- Joins a robot's forearm to the forked lower arm, and carries a levelling triangle on its far end.
- Distances in mm from the first ear's outer face:
  - First ear 0 to 42: bore 60 H7, four M6 threads round it on a 73 circle.
  - Lip seal for a 60 land: 50 to 58.
  - Forearm bearings, bore 50, with spacer: 69.75 to 230.25.
  - Sleeve: 230.25 to 318, bore 50, then 40 from 298. It fills the second ear, 258 to 300.
  - Triangle bearings, bore 40: 318 to 370. A plate with one M10 screw clamps all rings from this end.
- Loads: 66 kN on the forearm's bearings if a drive stalls; 30 kN on the triangle's in an emergency stop.
- It goes in from the first ear and must come out again for service.
- 150 a year.

Everything slides on from one end, so the diameters fall that way: 60, 50, 40 mm.

With the ears' middles as supports, half the stall load bends the 50 mm part with 33 kN × 59 mm = 1.9 kN m, or 159 N/mm². The triangle's load bends the 40 mm end, at its root at 296, with 30 kN × 48 mm = 1.44 kN m, or 229 N/mm² if the sleeve, which has play, takes no share. Heat-treated 42CrMo4 bar carries both well. It is turned, then ground between centres to sliding fits. If the roots of the steps at 69.75 and 296 were sharp, a crack could start there. So the root at 296 has a radius of 1.2 mm, which ends at 297.2, before the sleeve's step at 298. It raises the 229 N/mm² about 2.1-fold, to some 480 N/mm². The root at 69.75 has only 0.5 mm: the first ring meets it with its narrow end, whose corner may be smaller than the 1.5 mm at its back, so hold the radius against the bearing maker's drawing. A stall bends that root with 33 kN × 48.75 mm = 1.61 kN m, or 131 N/mm². So small a radius raises this up to threefold, to some 390 N/mm², and the steel yields at about 650.

The 60 mm land ends at 69.75 as the shoulder for the first ring, with a 25° cone that opens the seal's lip. The step to 40 mm comes at 296, 2 mm before the sleeve's own step, and the shaft stops at 369, 1 mm short of the last ring. So the clamp load goes through rings and sleeve, and never bottoms on the shaft.

An 88 mm head with four counterbored M6 holes holds it in the ear. An M16 thread in the head takes a puller.

CAD program (OpenSCAD, mm):

```openscad
// Elbow shaft.

$fn = 96;
eps = 0.01;

EDGE = 0.5;  // chamfer on turned and cut edges
PITCH_M10 = 1.5;
PITCH_M16 = 2;
SCREW_D = 6;
CLEAR = 6.6;
HEAD = 10;  // ISO 4762
SLIDE = 0.02;  // play of a ground shaft of g6

// DIN 3760: the diameter from which a land's lead-in cone rises, and its angle
SEAL_NOSE = 56.1;
SEAL_LEAD = 25;

TAPER_WIDE = 24.75;  // bearing 32210
TAPER_CONE = 23;
EAR = 35;
PIN_HEAD = 10;
CAP_SPIGOT = 8;
SHAFT_D = 60;
SHAFT_HEAD_D = 88;
SHAFT_SPOTS_D = 73;

LEVEL_EAR = [193, 193 + EAR];  // an ear of the triangle, from the fork's middle; the triangle's hub ends flush with its outer face
ELBOW_FORK = [108, 150];
ELBOW_HUB = [150, 90];
CONE_BACK = CAP_SPIGOT + TAPER_WIDE;  // from a hub's face to the two ends of the inner ring
CONE_FRONT = CONE_BACK - TAPER_CONE;
ELBOW_CONE = ELBOW_HUB[1] - CONE_FRONT;

// A head, a seal land with its lead-in, and the seats of the bearings: [diameter, end]
ELBOW_SHAFT = [
    [SHAFT_HEAD_D, 0],
    [SHAFT_D - SLIDE, ELBOW_FORK[1] - ELBOW_CONE],
    [50 - SLIDE, 2 * ELBOW_FORK[1] - 4],
    [40 - SLIDE, ELBOW_FORK[1] + LEVEL_EAR[1] - CAP_SPIGOT - 1]
];
ELBOW_SHAFT_ROOTS = [0.5, 1.2];  // radii: the first clears the small corner of a ring's narrow end, the second ends before the sleeve's step
SHAFT_END = ELBOW_SHAFT[3][1];

// A rounded inner corner, from the shoulder up to the seat.
function root(r, z, radius) =
    [for (a = [270:-7.5:180]) [r + radius + radius * cos(a), z + radius + radius * sin(a)]];

// The upper end of a cylinder, with its sharp edge broken.
function broken(r, z) = [[r, z - EDGE], [r - EDGE, z]];

module half_section() {
    r = [for (step = ELBOW_SHAFT) step[0] / 2];
    z = [for (step = ELBOW_SHAFT) step[1]];
    nose = SEAL_NOSE / 2;

    polygon(concat(
        [[0, -PIN_HEAD], [r[0] - EDGE, -PIN_HEAD], [r[0], -PIN_HEAD + EDGE]],
        broken(r[0], z[0]),
        [[r[1], z[0]], [r[1], z[1] - (r[1] - nose) / tan(SEAL_LEAD)], [nose, z[1]]],
        root(r[2], z[1], ELBOW_SHAFT_ROOTS[0]),
        broken(r[2], z[2]),
        root(r[3], z[2], ELBOW_SHAFT_ROOTS[1]),
        broken(r[3], z[3]),
        [[0, z[3]]]
    ));
}

// The holes go down from a face at z = 0.
module tapped(d, pitch, depth) {
    translate([0, 0, -depth])
        cylinder(d = d, h = depth + 1);
    // the tap drill goes two pitches further
    translate([0, 0, -depth - 2 * pitch])
        cylinder(d = d - pitch, h = depth + 2 * pitch);
}

// Counterbored hole for a cap screw.
module sunk_screw(depth) {
    translate([0, 0, -depth - eps])
        cylinder(d = CLEAR, h = depth + 2 * eps);
    translate([0, 0, -SCREW_D - 0.5])
        cylinder(d = HEAD + 1, h = SCREW_D + 0.5 + eps);
}

difference() {
    rotate_extrude()
        half_section();

    translate([0, 0, -PIN_HEAD])
        rotate([180, 0, 0]) {
            for (a = [45:90:315])
                rotate([0, 0, a])
                    translate([SHAFT_SPOTS_D / 2, 0, 0])
                        sunk_screw(PIN_HEAD);
            tapped(16, PITCH_M16, 22);  // M16 for the puller
        }

    translate([0, 0, SHAFT_END])
        tapped(10, PITCH_M10, 22);
}
```
